The top of a small load cart is a flat platform on a welded steel frame. Design the surface that the goods stand on.
- Datum: the platform's centre, y to the rear.
- The frame's edge tubes are 20 mm wide and measure 520 x 720 mm outside, with corners of 20 mm radius. Cross ribs, 20 wide, lie at y -180, -67, 47 and 160.
- Load: 1000 N, spread by a 600 x 400 crate.
- Guard rails stand on the edge; their 12.5 mm spigots pass through at (±250, ±331) and (±211, ±350).
- Four bolts go down into the ribs at (±130, -180) and (±130, 160). Rubber plugs with 17.5 mm flanges, 1.9 thick and resting on the ribs, close these places flush.
- Crates must slide about between the rails without catching. Wet goods are common.

The widest gap between supports is 170 mm, from the last rib to the rear tube. The crate presses with 1000 N on 0.24 m², about 4.2 kPa. A strip across that gap bends with 15 N mm per mm of width, which is 25 MPa in 1.9 mm sheet. Strength would allow less, but the sheet is already 5.6 kg and I see no need for more.

It is S235, like the frame, so it can be welded down all round and powder-coated with it. Laser cutting gives the outline with its 20 mm corners and the holes, of which those for the rails are drilled to size afterwards. The laser leaves the outline's upper edge sharp, just where hands reach for the goods, so it is broken by 0.4 mm all round before the sheet is coated.

The eight rail holes are 13 mm, half a millimetre over the spigots. The four bolt holes are 18, so that each plug's flange drops through the sheet, rests on the rib and ends level with the top. Between the rails, nothing then stands up in a crate's way.

The part in CadQuery (millimetres):

```python
"""Deck sheet."""

import cadquery as cq

DECK_W = 520
DECK_L = 720
DECK_T = 1.9
DECK_FRONT = -505
EDGE_W = 20
DECK_Y = DECK_FRONT + DECK_L / 2
EDGE_X, EDGE_Y = (DECK_W - EDGE_W) / 2, (DECK_L - EDGE_W) / 2
POST_X, POST_YS = 130, (-325, 15)
BOLT_PLUG_HOLE = 18
EDGE_BREAK = 0.4  # off the outline's upper edge, where hands reach for the goods
SIDE_RAIL_SPAN = 662
END_RAIL_SPAN = 422
PLUG_HOLE = 13
SIDES = (1, -1)
RAIL_FEET = [(s * EDGE_X, e * SIDE_RAIL_SPAN / 2) for s in SIDES for e in SIDES] + [(s * END_RAIL_SPAN / 2, e * EDGE_Y) for s in SIDES for e in SIDES]
POSTS = [(s * POST_X, y) for y in POST_YS for s in SIDES]

result = (
    cq.Workplane("XY")
    .box(DECK_W, DECK_L, DECK_T, centered=(True, True, False))
    .edges("|Z")
    .fillet(EDGE_W)
    .faces(">Z")
    .edges()
    .chamfer(EDGE_BREAK)
    .faces(">Z")
    .workplane(origin=(0, 0, DECK_T))
    .pushPoints(RAIL_FEET)
    .hole(PLUG_HOLE)
    .pushPoints([(x, y - DECK_Y) for x, y in POSTS])
    .hole(BOLT_PLUG_HOLE)
)
```
